- Job: keep drips from above off the mains supply in the base of a lab instrument.
- Datum: centre of the supply on the floor hatch; x runs towards its terminals.
- Supply: 129 x 97 mm, top 38 mm above the hatch, terminals up to x = 62.5. Wires leave at that end.
- Hatch: four 3.4 mm holes at x = -51 and 59, y = ±61. Once the hatch is in, only its underside can be reached.
- Room: x from -68 to 104, y from -69 to 70, height 58 mm including a cable that is tied down on top.
- The supply is rated 108 W and cooled by air through slots in the hatch.
- Water and 70 % ethanol may drip; no load.
- 150 a year.

The supply needs a roof, not a box: air must pass and wires must leave. A hat section does this with both ends open. I cut it from 1.5 mm galvanised sheet and fold it four times, which needs no tool of its own and no paint.

It is 106 mm wide outside, so 3 mm stay free on each side of the supply. At 45 mm high it leaves 5.5 mm above the supply for air, and 13 mm of the room for the cable on top. The roof is 140 mm long and reaches 11.5 mm past the terminals, so a drip from its edge misses them.

The feet turn outwards by 14 mm, because the hatch's holes lie outside the walls. Screws can come only from below, so each foot has two 4.2 mm holes for pressed-in M3 nuts. Their edges lie 5.9 mm from the wall, clear of the 1.5 mm bend.

The part in OpenSCAD (millimetres):

```openscad
// Supply guard, drawn from the instrument's origin: the brief's datum, the centre
// of the supply, lies at SUPPLY_AT, with z = 0 on the hatch's upper face.

$fn = 96;
eps = 0.01;

SHEET = 1.5;
CLINCH_HOLE = 4.2;
SUPPLY_AT = [-18, 125];
// a roof over the supply and its terminals
GUARD_XS = [-84, 56];
GUARD_W = 106;
GUARD_H = 45;
GUARD_FOOT = 14;
GUARD_BOLTS = grid(row(2, 110, (GUARD_XS[0] + GUARD_XS[1]) / 2),
                   row(2, GUARD_W + GUARD_FOOT + 2, SUPPLY_AT[1]));

walls = about(GUARD_W - SHEET, SUPPLY_AT[1]);
feet = about(GUARD_W + 2 * GUARD_FOOT, SUPPLY_AT[1]);
low = SHEET / 2;
high = GUARD_H - SHEET / 2;

function grid(xs, ys) = [for (y = ys, x = xs) [x, y]];

function row(count, pitch, middle = 0) =
    [for (k = [0 : count - 1]) middle + (k - (count - 1) / 2) * pitch];

function about(size, middle = 0) = row(2, size, middle);

function heading(p, q) = atan2(q[1] - p[1], q[0] - p[0]);

function left(angle) = [-sin(angle), cos(angle)];

// One skin of a folded sheet, at this distance to the left of its middle line;
// radius is that of the middle line's bends.
function skin(points, radius, distance) =
    let (last = len(points) - 1, steps = ceil($fn / 4))
    [
        points[0] + distance * left(heading(points[0], points[1])),
        for (i = [1 : last - 1])
            let (
                a = heading(points[i - 1], points[i]),
                turn = heading(points[i], points[i + 1]) - a,
                side = sign(turn),
                centre = points[i]
                    - radius * tan(abs(turn) / 2) * [cos(a), sin(a)]
                    + side * radius * left(a)
            )
            for (k = [0 : steps])
                centre + (distance - side * radius) * left(a + turn * k / steps),
        points[last] + distance * left(heading(points[last - 1], points[last]))
    ];

// Section of a sheet with this middle line and inside radius r.
module folded(t, r, points) {
    one = skin(points, r + t / 2, t / 2);
    other = skin(points, r + t / 2, -t / 2);
    polygon(concat(one, [for (i = [len(other) - 1 : -1 : 0]) other[i]]));
}

// Holes down through a sheet whose upper face is at z.
module drill(points, z, d, depth) {
    for (p = points)
        translate([p[0], p[1], z - depth - eps])
            cylinder(d = d, h = depth + 2 * eps);
}

module hat() {
    folded(SHEET, SHEET, [
        [feet[0], low], [walls[0], low], [walls[0], high],
        [walls[1], high], [walls[1], low], [feet[1], low]
    ]);
}

module guard() {
    difference() {
        translate([GUARD_XS[0], 0, 0])
            rotate([90, 0, 90])
                linear_extrude(height = GUARD_XS[1] - GUARD_XS[0])
                    hat();
        drill(GUARD_BOLTS, SHEET, CLINCH_HOLE, SHEET);
    }
}

guard();
```
